The lid of an insulated food box is lifted off by hand many times a day and washed. The box's rim measures 419 x 573 mm outside, and its mouth 323 x 477 mm with 25 mm corners, narrowing downward by 1.5 degrees a side. A silicone seal 5 mm thick lies between rim and lid. Its rib, 9.2 mm wide and 7.5 mm high, points up along a 386 x 540 mm rectangle and has to stay in the lid, yet pull out for washing. A knob, 26 mm across, has a barbed 9.9 mm stem that snaps into a wall of up to 3.3 mm. With food 45 K warmer than the room, the lid may lose 8 W. An upright wall stands 15.5 mm ahead of the rim. 300 a year.

Heat and washing ask for a closed shell with foam inside and no joints. Rotational moulding makes that in one piece from polyethylene, with 3 mm skins and a tool that 300 a year can bear.

The lid is 426 x 580 mm, 3.5 mm over the rim all round, which leaves 12 mm to the wall ahead. Below, a plug 19 mm deep enters the mouth with 3 mm of play a side and a 5 degree taper, so it finds its place and adds foam. The middle of the top is sunk by 6 mm. There 38 mm remain, 32 mm of them foam: 0.025 / 0.032 x 0.154 m² x 45 K is 5.4 W.

An 8 mm groove, 11 mm deep, squeezes the seal's rib by about a seventh. That holds it without glue.

The mould's vent leaves a hole in a shallow dish in the top. It is drilled to 10 mm, the foam goes in there, and the knob then closes it, on a soft washer.

The stem alone would not do so reliably. The moulded skin may be anything from 2 to 4 mm thick, and the barb catches behind 3.3 mm at most: on a thicker skin the knob would not snap in, and on a 3 mm skin it would have 0.3 mm of play, which lets washing water into the foam. So a spot face 28 mm across is cut round the hole from above until 2 mm of skin remain, which even the thinnest skin has. It is cut before the foam goes in, while the skin can be measured through the hole; on the 3 mm skin of the model it is 1 mm deep. A closed-cell silicone washer 2 mm thick goes under the knob, which squeezes it to 3.3 - 2 = 1.3 mm.

The part in build123d (millimetres):

```python
"""Box lid."""

import functools
import math
from build123d import *

box_w = 404
box_l = 558
box_h = 285
box_wall = 3
box_draft = 1.5
well_rim = 48
lid_w, lid_l, lid_h, lid_r = 426, 580, 25, 36
lid_panel_w, lid_panel_l, lid_panel_depth = 330, 450, 6
seal_groove = (8, 11)
seal_inset = 20
plug_depth, plug_play = 19, 3
knob_stem = 10
knob_dish_d, knob_dish_depth = 60, 2
knob_face_d, knob_face_wall = 28, 2                  # spot face under the knob's washer, and the skin that it leaves


def tan(degrees):
    return math.tan(math.radians(degrees))


def level(shape, z):
    """The edges that lie at one height."""
    return [e for e in shape.edges() if all(abs((e @ u).Z - z) < 0.01 for u in (0, 0.5, 1))]


def drafted(w, l, r, z0, z1, slope, y=0):
    """A block with round corners, w x l at z0, whose sides lean in by slope on the way to z1."""
    with BuildPart() as block:
        with BuildSketch(Plane.XY.offset(z0)), Locations((0, y)):
            RectangleRounded(w, l, r)
        extrude(amount=z1 - z0, taper=slope)
    return block.part


def bores(d, depth, places):
    """Holes of one size, each from its place down its z axis."""
    return [place * Solid.make_cylinder(d / 2, depth, Plane((0, 0, -depth))) for place in places]


def turned(*profile):
    """A solid of revolution about z from (radius, z) corners."""
    with BuildPart() as piece:
        with BuildSketch(Plane.XZ):
            Polygon(*profile, align=None)
        revolve(axis=Axis.Z)
    return piece.part


def rounded(*corners):
    """A flat outline from (x, y) and (x, y, radius) corners."""
    with BuildSketch() as outline:
        Polygon(*[c[:2] for c in corners], align=None)
        for x, y, r in (c for c in corners if len(c) == 3):
            fillet(outline.vertices().sort_by_distance((x, y, 0))[0], r)
    return outline.sketch


box_spread = box_h * tan(box_draft)
well_w, well_l = box_w + 2 * (box_spread - well_rim), box_l + 2 * (box_spread - well_rim)      # at the rim


def dish(d, depth, inset):
    """A round hollow in a face at z = 0 that looks up."""
    r = d / 2 + inset * tan(15)
    return turned((0, -depth - inset), (r, -depth - inset), (r + (depth + 1) / tan(30), 1 - inset), (0, 1 - inset))


lid_parting, plug_r = 11, 22
plug_w, plug_l = well_w - 2 * plug_play, well_l - 2 * plug_play
knob_seat = Pos(0, 0, lid_h - lid_panel_depth - knob_dish_depth)


def round_lid(*corners):
    """A ring round the lid, from the corners of its section: distance in from the lid's edge, height and radius."""
    with BuildSketch() as outline:
        RectangleRounded(lid_w, lid_l, lid_r)
    with BuildPart() as piece:
        with BuildSketch(Plane.XZ):
            add(rounded(*[(lid_w / 2 - inward, *rest) for inward, *rest in corners]))
        sweep(path=outline.wire())
    return piece.part


@functools.cache
def lid_form(inset):
    with BuildPart() as form:
        size = lid_w - 2 * inset, lid_l - 2 * inset, lid_r - inset
        add(drafted(*size, lid_parting, lid_h - inset, box_draft))
        add(drafted(*size, lid_parting, inset, box_draft))
        fillet(level(form, lid_h - inset), 8 - inset)
        fillet(level(form, inset), 6 - inset)
        add(drafted(plug_w - 2 * inset, plug_l - 2 * inset, plug_r - inset, inset, inset - plug_depth, 5))
        fillet(form.edges().filter_by(lambda e: e in level(form, inset) and abs(e.center().X) < well_w / 2 and abs(e.center().Y) < well_l / 2), 1.5 + inset)
        fillet(level(form, inset - plug_depth), 6 - inset)
        grow = inset * tan(35)
        add(drafted(lid_panel_w + 2 * grow, lid_panel_l + 2 * grow, 15 + grow, lid_h - lid_panel_depth - inset, lid_h + 1, -20), mode=Mode.SUBTRACT)
        fillet(level(form, lid_h - lid_panel_depth - inset), 2 + inset)
        fillet(form.faces().sort_by(Axis.Z)[-1].inner_wires()[0].edges(), 6 - inset)
        add(Pos(0, 0, lid_h - lid_panel_depth) * dish(knob_dish_d, knob_dish_depth, inset), mode=Mode.SUBTRACT)
        half, roof, lean = seal_groove[0] / 2 + inset, seal_groove[1] + inset, seal_groove[1] * tan(box_draft)
        add(round_lid((seal_inset - half, inset - 1), (seal_inset - half + lean, roof, 1.5 + inset), (seal_inset + half - lean, roof, 1.5 + inset), (seal_inset + half, inset - 1)), mode=Mode.SUBTRACT)
        fillet([e for e in form.edges(Select.NEW) if e in level(form, inset)], max(3.5 - inset, 2))
    return form.part


with BuildPart() as lid:
    add(lid_form(0))
    add(lid_form(box_wall), mode=Mode.SUBTRACT)
    add(bores(knob_face_d, box_wall - knob_face_wall, [knob_seat]), mode=Mode.SUBTRACT)      # its depth follows the skin as moulded
    add(bores(knob_stem, box_wall, [knob_seat]), mode=Mode.SUBTRACT)

result = lid.part
```
